Where a servo's lead leaves the case, something must take the pull, keep splashes out and stop the lead from kinking.

- Lead: three cores side by side, each 1.3 mm across at 1.3 mm pitch.
- Case wall: 1.2 mm thick. Its notch averages 5.6 mm wide and is 3.4 mm high once the case is closed.
- Behind the wall is a pocket 7.6 mm wide and 0.8 mm deep, open to the inside of the case. The control board's edge lies 1.4 mm behind the wall.
- The part is threaded onto the lead first, then drops into the notch before the case closes over it.
- A tug on the lead must not reach the solder joints inside.
- Outdoor use, with rain and dust; 200,000 a year.

Sealing and gripping both come from squeeze, so the part is a soft TPE moulding, slightly too large for its place.

The neck measures 6 x 3.8 mm, 0.4 over the notch each way, and the closing case compresses it. Inside, a flange 7.4 mm wide and 1 mm thick is too wide for the notch and holds the part against a tug. Outside, a second flange of 6.6 x 4.4 mm stands just in front of the notch and keeps the part from being pushed in.

Beyond it a nose tapers to 5.4 x 3 mm over 3.3 mm. It gets more flexible toward its tip, so the lead bends gradually.

The passage has three bores of 1.15 mm for the 1.3 mm cores, so each is squeezed. How hard a tug that grip holds is to be tested. A slot 0.6 mm high joins the bores, to suit a flat lead whose cores hang together. The mould parts along the lead, so its parting line crosses the neck too. The seam may stand 0.08 mm proud on the outer part only, as drawn. On the neck a ridge would run straight through the seal, so there the mould must shut flush and any flash be trimmed.

The part in build123d (millimetres):

```python
"""Strain relief. The lead runs along X; the neck begins at the origin."""

from build123d import *

BLEND = 0.3
GEAR_ROOM = 0.2
CORE_D = 1.3
RELIEF_FLANGE, RELIEF_NOSE = (6.6, 4.4), (5.4, 3)  # wide, high
RELIEF_NECK = (6, 3.8)
RELIEF_BORE, RELIEF_WEB = 1.15, 0.6  # grips and seals each core
RELIEF_SEAM = (0.08, 0.2)  # the mould's parting line: proud, wide
RELIEF_STATIONS = (-1, 0, 1.7, 2.9, 6.2)  # along it: inner flange, neck, outer flange, nose, tip
RELIEF_INNER = (7.4, 3.8)
RELIEF_FLANGE_R = 0.5
RELIEF_NOSE_R = 0.5


def relief_passage():
    with BuildPart() as passage:
        with BuildSketch(Plane.YZ.offset(RELIEF_STATIONS[0])):
            Rectangle(2 * CORE_D, RELIEF_WEB)
            with GridLocations(CORE_D, 0, 3, 1):
                Circle(RELIEF_BORE / 2)
        extrude(amount=RELIEF_STATIONS[-1] - RELIEF_STATIONS[0])
    return passage.part


inner, neck, flange, nose, tip = RELIEF_STATIONS
foot = [size - 2.5 * BLEND for size in RELIEF_FLANGE]
with BuildPart() as relief:
    for size, corner, start, end in ((RELIEF_INNER, BLEND, inner, neck), (RELIEF_NECK, GEAR_ROOM, neck, flange), (RELIEF_FLANGE, RELIEF_FLANGE_R, flange, nose)):
        with BuildSketch(Plane.YZ.offset(start)):
            RectangleRounded(*size, corner)
        extrude(amount=end - start)
    fillet(relief.edges().group_by(Axis.X)[-1], BLEND)
    for size, station in ((foot, nose), (RELIEF_NOSE, tip)):
        with BuildSketch(Plane.YZ.offset(station)):
            RectangleRounded(*size, RELIEF_NOSE_R)
    loft()
    fillet(relief.edges().group_by(Axis.X)[-1], BLEND)
    proud, wide = RELIEF_SEAM
    with BuildSketch():
        half = [(flange, RELIEF_FLANGE[0] / 2), (nose - BLEND, RELIEF_FLANGE[0] / 2), (nose, foot[0] / 2), (tip - BLEND, RELIEF_NOSE[0] / 2)]
        Polygon(*[(x, -y - proud) for x, y in half], *[(x, y + proud) for x, y in half[::-1]], align=None)
    extrude(amount=wide / 2, both=True)
    add(relief_passage(), mode=Mode.SUBTRACT)

result = relief.part
```
